- Lengthens a bought servo arm, so that a servo can drive a robot's lifter through a link. Quantity: 1 a year.
- Datum, mm: servo axis; y rearward, z up.
- The servo arm is 25 long. It has an M3 thread at its end, and an M3 screw holds it in the servo's shaft. It can be set in steps of 14.4°, and the servo trims the rest.
- The link's pin is an M3 screw at 41.5 radius. It swings from 32° to 145° above the rearward direction.
- The link's two cheeks stand 3.6 apart, the inner one 0.3 inside the servo arm's outer face.
- The link pulls or pushes with up to 131 N. At the 32° end, its line points 7° below rearward.
- A fork mount stands in front, with its rear face at y −17.3 and its top at z 19. The plate passes across it.
- Shocks and dust.

A straight crank would run into the fork mount at the end of the swing: on its way to the pin it crosses the mount's rear face well below the top. So the plate is bent. It follows the servo arm to its end, then turns toward the pin, which lies 35° ahead of the arm, and its outer leg passes just above the mount.

The bend is the weakest place, as 131 N acts there on a lever of 24.4 mm: 3.2 N m. The plate is 8 mm wide and 3 thick, less a 3.1 mm hole, which gives about 106 MPa. 6061-T6 yields at well over twice that.

A thickness of 3 mm also leaves 0.3 mm beside each cheek of the link. The outline is laser cut. Two holes take the screws into servo and arm, so the arm's end thread keeps the plate from turning. The pin's hole is tapped M3.

The model, in build123d:

```python
"""Crank plate, at the 32° end of its swing. X runs rearward and Y up; the servo's axis is at (42, 18.5), not at the origin."""

from math import acos, atan2, cos, degrees, hypot, radians, sin
from build123d import *

ADD, CUT = Mode.ADD, Mode.SUBTRACT


def polar(centre, length, angle):
    return centre[0] + length * cos(radians(angle)), centre[1] + length * sin(radians(angle))


SERVO = (42, 18.5)
CRANK_L = 41.5
CRANK_ANGLE = 32
CRANK_T = 3
CRANK_HOLE = 3.1
KNEE_L, KNEE_LAG = 25, 35  # the crank is bent back, so that it reaches over the fork mount
CRANK_PIN, KNEE = polar(SERVO, CRANK_L, CRANK_ANGLE), polar(SERVO, KNEE_L, CRANK_ANGLE - KNEE_LAG)


def discs(centres, d):
    with BuildSketch() as sketch:
        with Locations(*centres):
            Circle(d / 2)
    return sketch.sketch


def lever(a, ra, b, rb):
    """Two circles and the tangents between them."""
    way, spread = degrees(atan2(b[1] - a[1], b[0] - a[0])), degrees(acos((ra - rb) / hypot(b[0] - a[0], b[1] - a[1])))
    with BuildSketch() as sketch:
        with BuildLine():
            near = ThreePointArc(polar(a, ra, way + spread), polar(a, ra, way + 180), polar(a, ra, way - spread))
            far = ThreePointArc(polar(b, rb, way - spread), polar(b, rb, way), polar(b, rb, way + spread))
            Line(near @ 1, far @ 0)
            Line(far @ 1, near @ 0)
        make_face()
    return sketch.sketch


def prism(plane, sketch, a, b, mode=ADD):
    extrude(plane.offset(min(a, b)) * sketch, abs(b - a), dir=plane.z_dir, mode=mode)


def upward(sketch, z0, z1, mode=ADD):
    prism(Plane.XY, sketch, z0, z1, mode)


with BuildPart() as plate:
    upward(lever(SERVO, 5.5, KNEE, 4), 0, CRANK_T)
    upward(lever(KNEE, 4, CRANK_PIN, 3.5), 0, CRANK_T)
    upward(discs([SERVO, KNEE], CRANK_HOLE), 0, CRANK_T, CUT)
    upward(discs([CRANK_PIN], 3), 0, CRANK_T, CUT)

result = plate.part
```
